Each drive wheel of a guided vehicle sits on a gearmotor that hangs from the frame by its flat top, and this part joins the two. Taking x from the vehicle's middle and y from the wheel's axis, the gear case has a 40 mm pilot at x 141, y 4 and M8 threads at x 120 and 162, y −40 and 48. The frame offers two upright 3 mm webs across the vehicle at y −55 and 65, between x 78 and 238, to weld to. The wheel, at x 225, pushes up with as much as 1,630 N, when 200 kg stand as far back and to one side as the deck may be loaded, and drives with up to 295 N. Left and right vehicle sides together need 120 a year, and the body ends at x 242.

The wheel load has to travel from the screws to two webs 120 mm apart. I use a flat plate of S235, 138 x 130 x 8, laser-cut.

The wheel sits 84 mm outboard of the pilot and pries at the gear case, so the two inner screws pull down with 1,630 x 84/42 − 815 = 2,445 N, or 1,223 N each, at most 17 mm from a web. Even if only the 20.7 mm strip inboard of the pilot hole bends, 20.8 Nm on 20.7 x 8²/6 = 221 mm³ is 94 MPa, which leaves room for the drive force.

The pilot hole is 40.5, which places the gear case, and the four screw holes are 9 for M8. In the welding jig the same pilot hole sets the plate's position. The plate extends 5 mm past each web's middle, which gives both welds a footing. It has no folds or countersinks, so turned over it fits the other side of the vehicle.

CAD program (CadQuery, mm):

```python
"""Motor plate, as it lies on the vehicle's left.

x runs from the vehicle's middle, y from its front panel, with the wheel's axis at AXLE_Y; z = 0 is halfway through the plate.
"""

import cadquery as cq

PLATE = 8  # motor plates
CLEAR = {3: 3.4, 4: 4.5, 5: 5.5, 6: 6.6, 8: 9}  # clearance holes, ISO 273
AXLE_Y = 632
MOTOR_X = 146
MOUNT_X = (-26, 16)
MOUNT_Y = (-40, 48)
MOUNT_HOLE = 40.5
MOUNT_AT = (sum(MOUNT_X) / 2, sum(MOUNT_Y) / 2)
MOTOR_PLATE_X, MOTOR_PLATE_Y = (100, 238), (572, 702)


def span(across, along, thickness, radius=0):
    """A plate from one limit to the other in both directions, halfway about z = 0."""
    shape = (
        cq.Workplane("XY")
        .center(sum(across) / 2, sum(along) / 2)
        .box(abs(across[1] - across[0]), abs(along[1] - along[0]), thickness)
    )
    if radius:
        shape = shape.edges("|Z").fillet(radius)
    return shape


mount_holes = (
    cq.Workplane("XY", origin=(MOTOR_X, AXLE_Y, 0))
    .pushPoints([(x, y) for x in MOUNT_X for y in MOUNT_Y])
    .circle(CLEAR[8] / 2)
    .extrude(PLATE, both=True)
)
pilot_hole = (  # takes the gear case's pilot
    cq.Workplane("XY", origin=(MOTOR_X, AXLE_Y, 0))
    .pushPoints([MOUNT_AT])
    .circle(MOUNT_HOLE / 2)
    .extrude(PLATE, both=True)
)

plate = span(MOTOR_PLATE_X, MOTOR_PLATE_Y, PLATE, 3).cut(mount_holes).cut(pilot_hole)

result = plate
```
